We need the shell at the bottom of a bicycle frame that holds the crank bearings and joins four 6061 aluminium tubes; 20,000 a year.

Datum: crank axis and frame midplane, angles measured upward from forward. The down tube (41 mm) arrives at 49° and the seat tube (31.75 mm) at 107°. Two 22 mm chainstays arrive at 172°, centred 19.8 mm either side of the midplane.

A bought bearing cartridge screws in from the drive side and its adapter from the other. Both use the 1.37 inch x 24 thread, left-hand on the drive side, with up to 14 mm engaged. The shell is 68 mm wide to suit them. The cartridge's body between the threads is 30 mm across.

The rider puts up to 1,000 N on a pedal, 123 mm from the midplane. Rain runs down inside the seat tube and must get out.

Four aluminium tubes have to be welded to this piece, so it is 6061 as well, turned from thick tube: faced, bored and parted off at 68 mm.

The outside is 42 mm. That leaves 3.6 mm of wall outside the 34.8 mm thread, and gives the 41 mm down tube a full round to sit on. The bore between the threads is 33.7 mm, clear of the cartridge's 30 mm body.

Each thread is 18 mm long, 4 mm more than the adapter needs. Welding softens the 6061 beside the beads, so the welded frame is solution treated, quenched and aged back to T6. Welding and quenching both pull the shell out of round, so the threads are cut after the ageing, both in one line, so the cartridge and its adapter screw in without binding.

One 5 mm drill pass along the seat tube's axis goes through both walls. Water drops from the seat tube into the shell and out at the bottom.

The part in CadQuery (millimetres):

```python
"""Bracket shell."""

import cadquery as cq

SEAT_ANGLE = 73
SHELL_D, SHELL_W, SHELL_THREAD, SHELL_PITCH = 42, 68, 34.8, 1.058  # BSA 1.37 x 24, left-hand on the drive side

SHELL_THREAD_L = 18
SHELL_BORE = SHELL_THREAD - SHELL_PITCH

# drains the seat tube
SHELL_DRAIN = (
    cq.Workplane("YZ")
    .circle(5 / 2)
    .extrude(SHELL_D / 2 + 1, both=True)
    .rotate((0, 0, 0), (0, 0, 1), -SEAT_ANGLE)
)

result = (
    cq.Workplane("XY")
    .circle(SHELL_D / 2)
    .circle(SHELL_BORE / 2)
    .extrude(SHELL_W / 2, both=True)
    .faces(">Z")
    .workplane(origin=(0, 0, 0))
    .hole(SHELL_THREAD, SHELL_THREAD_L)
    .faces("<Z")
    .workplane(origin=(0, 0, 0))
    .hole(SHELL_THREAD, SHELL_THREAD_L)
    .cut(SHELL_DRAIN)
)
```
